A hand-held laboratory instrument needs a frame on its face that surrounds a window and three soft keys and holds the key mat down. Heights are from the instrument's lower end, depths forward from its circuit board: the frame is bonded on a flat at depth 5.6 in a face at 7.2 and ends at 7.7, pressing a 0.8 mm mat web onto a ledge at 4.95; the keys are an 8.1 x 13.6 mm oval at height 204.1 and one on each side, within 2.1 to 11.1 mm of the centre line and heights 198.2 to 212.9. The face rounds off toward the sides: the flat ends 14.8 mm from the centre line at height 221 and 13.9 mm at height 233, where the face has fallen to depth 4.1 at 15.4 mm. The window is 25 x 20.3 mm at height 224.5, with a flange 0.6 mm wide and 0.9 mm thick bonded from behind; hard buttons limit the frame below, an 8.4 mm round one at height 188.2 and two 7 x 11.8 mm ovals at ±11.5 mm, height 194.6. The face is cut 0.1 mm clear of the frame and 0.2 mm clear of the buttons. It is wiped with ethanol, and 3,000 are needed yearly.

The frame reaches from 5.6 to 7.7, so it is 2.1 mm thick. PC-ABS is moulded with the face in one half of the tool and the openings on the core; nothing needs a slide.

The outline is a shield, 29.1 mm wide and 44.3 mm high. Its foot narrows on nearly straight flanks and a 9.7 mm radius to pass between the two oval buttons and ends at height 195, above the round one. The front rim is rounded by 1.2 mm.

The flat sets the width. At height 233 frame and flat both end 13.9 mm from the centre line; at height 221 the frame ends at 14.5 and the flat at 14.8. A frame that reached 15.4 mm at height 233 would hang free by 1.5 mm on each side, over a gap of about 1.5 mm that catches gloves and holds liquid. The narrower sides still leave a rim of 0.8 mm beside the window's pocket.

The foot passes the oval buttons at 1.06 mm; less the clearances of 0.1 and 0.2 mm, that leaves a web of 0.76 mm in the face. A foot 0.6 mm wider beside each oval would leave 0.16 mm, too thin to mould. The designer of the face is asked to cut the seat to this same outline, 0.1 mm clear.

Soft keys get 0.2 mm all round, so they do not rub. The window gets only 0.05 mm, because it is bonded and the gap shows. Behind it a pocket 1 mm deep takes the flange. The pocket is shifted 0.3 mm upward, which leaves space above the flange for the stub of the window's gate.

CAD program (CadQuery, mm):

```python
"""Bezel."""

import cadquery as cq

FACE_Y = -7.7
BEZEL_Y = -5.6
ROCKER = (4.05, 6.8)
ROCKER_Z = 204.1
KEYPAD_Z = (198.2, 212.9)


def facing(y, z=0):
    """The workplane for outlines seen from the front; its normal points at the user."""
    return cq.Workplane("XZ", origin=(0, y, z))


def outline(points, radii, grow=0):
    """A wire of arcs through points (corner, middle, corner, ...), with its corners rounded, grown all round."""
    ends = [cq.Vector(*p) for p in (*points, points[0])]
    arcs = [cq.Edge.makeThreePointArc(*ends[k:k + 3]) for k in range(0, len(points), 2)]
    face = cq.Face.makeFromWires(cq.Wire.assembleEdges(arcs))
    for corner, radius in zip(points[::2], radii):
        nearest = cq.selectors.NearestToPointSelector((*corner, 0))
        face = face.fillet2D(radius, nearest.filter(face.Vertices()))
    wire = face.outerWire()
    return wire.offset2D(grow)[0] if grow else wire


def bezel_outline():
    """Its sides end with the flat, and its foot keeps 1.06 mm from the oval buttons."""
    return outline([(13.2, 237), (0, 239.3), (-13.2, 237), (-14.5, 221.3), (-11.4, 203.8), (-5.8, 196.3), (0, 188.8), (5.8, 196.3), (11.4, 203.8), (14.5, 221.3)], (4, 4, 15, 9.7, 15))


def window_outline(grow=0):
    return outline([(11.9, 233.6), (0, 234.7), (-11.9, 233.6), (-12.5, 224), (-11.4, 214.4), (0, 214.5), (11.4, 214.4), (12.5, 224)], (1.2,) * 4, grow)


def side_key_outline(side, grow=0):
    return outline([(side * x, z) for x, z in ((2.1, KEYPAD_Z[1]), (7, 212.5), (11.1, 211), (9, 204.5), (4.3, KEYPAD_Z[0]), (5.6, 206))], (0.5, 1.2, 0.4), grow)


def slab(wire, y0, y1):
    """An outline of the face, drawn out from y0 to y1."""
    plane = facing(y0)
    return plane.newObject([wire.moved(plane.plane.location)]).toPending().extrude(y0 - y1)


bezel = slab(bezel_outline(), BEZEL_Y, FACE_Y).faces("<Y").edges().fillet(1.2)

for opening in (window_outline(0.05), side_key_outline(-1, 0.2), side_key_outline(1, 0.2)):
    bezel = bezel.cut(slab(opening, BEZEL_Y, FACE_Y))

rocker = facing(BEZEL_Y, ROCKER_Z).ellipse(ROCKER[0] + 0.2, ROCKER[1] + 0.2).extrude(BEZEL_Y - FACE_Y)
bezel = bezel.cut(rocker)

flange = slab(window_outline(1), BEZEL_Y, BEZEL_Y - 1).translate((0, 0, 0.3))
bezel = bezel.cut(flange)  # takes the window's flange

result = bezel
```
